This part ties an electromagnetic brake to the fixed axle of a cart's wheel and keeps its body from turning. The brake holds 10 N m either way. All positions are from the axle's centre, seen along the axle with up as up.

The axle is 16 mm round here. The brake's back is 94 across and has three M4 threads, 8 deep, on an 80 mm circle at 30, 150 and 270 degrees. Facing it is an aluminium block that clamps the axle, 60 wide and 36 deep. Two M4 x 40 screws come through the block, 24 to each side and 6.5 up. The brake's lead comes out 38 above the centre and needs its way free. Between brake and block there is room for about 6 mm. Indoor use, 800 a year.

Torque comes in at three screws and goes out at two, all in one plane, so a flat plate is enough. It is laser-cut from S235, 4.76 thick, and zinc-plated.

The thickness is set by the threads. The block's screws reach 4 mm into the plate, nearly six turns of M4. At 10 N m each of them takes about 200 N, since they sit 24.9 from the centre; each brake screw takes 83 N.

The outline is a triangle round the brake's three screws with a 7.5 rim. Its top edge ends 27.5 above the centre, so the lead at 38 passes freely, which it wouldn't with a full disc. The brake screws' heads stand on the block's side and clear its edges by at least 1.

A 16.3 bore centres the plate on the axle. The brake's holes are 4.5, and the two for the block's screws are tapped after cutting.

CAD program (OpenSCAD, mm):

```openscad
// Brake plate. Centred by the axle, it carries the brake and leads its torque into the axle block.

$fn = 96;

CLEAR_4 = 4.5;  // clearance hole
SHANK = 16;
BRAKE_PCD = 80;
BRAKE_PLATE_T = 4.76;
BRAKE_PLATE_RIM = 7.5;
ANCHOR_PITCH = 48;  // two screws tie the brake plate to the axle block
ANCHOR_UP = 6.5;
BOTH = [-1, 1];

function polar(radius, angle) = [radius * cos(angle), radius * sin(angle)];

BRAKE_SCREWS = [for (k = [0:2]) polar(BRAKE_PCD / 2, 30 + 120 * k)];
ANCHORS = [for (i = BOTH) [i * ANCHOR_PITCH / 2, ANCHOR_UP]];

module plate() {
    linear_extrude(height = BRAKE_PLATE_T)
        difference() {
            offset(r = BRAKE_PLATE_RIM)
                polygon(BRAKE_SCREWS);
            circle(d = SHANK + 0.3);
            for (p = BRAKE_SCREWS)
                translate(p) circle(d = CLEAR_4);
            for (p = ANCHORS)
                translate(p) circle(d = 4);
        }
}

plate();
```
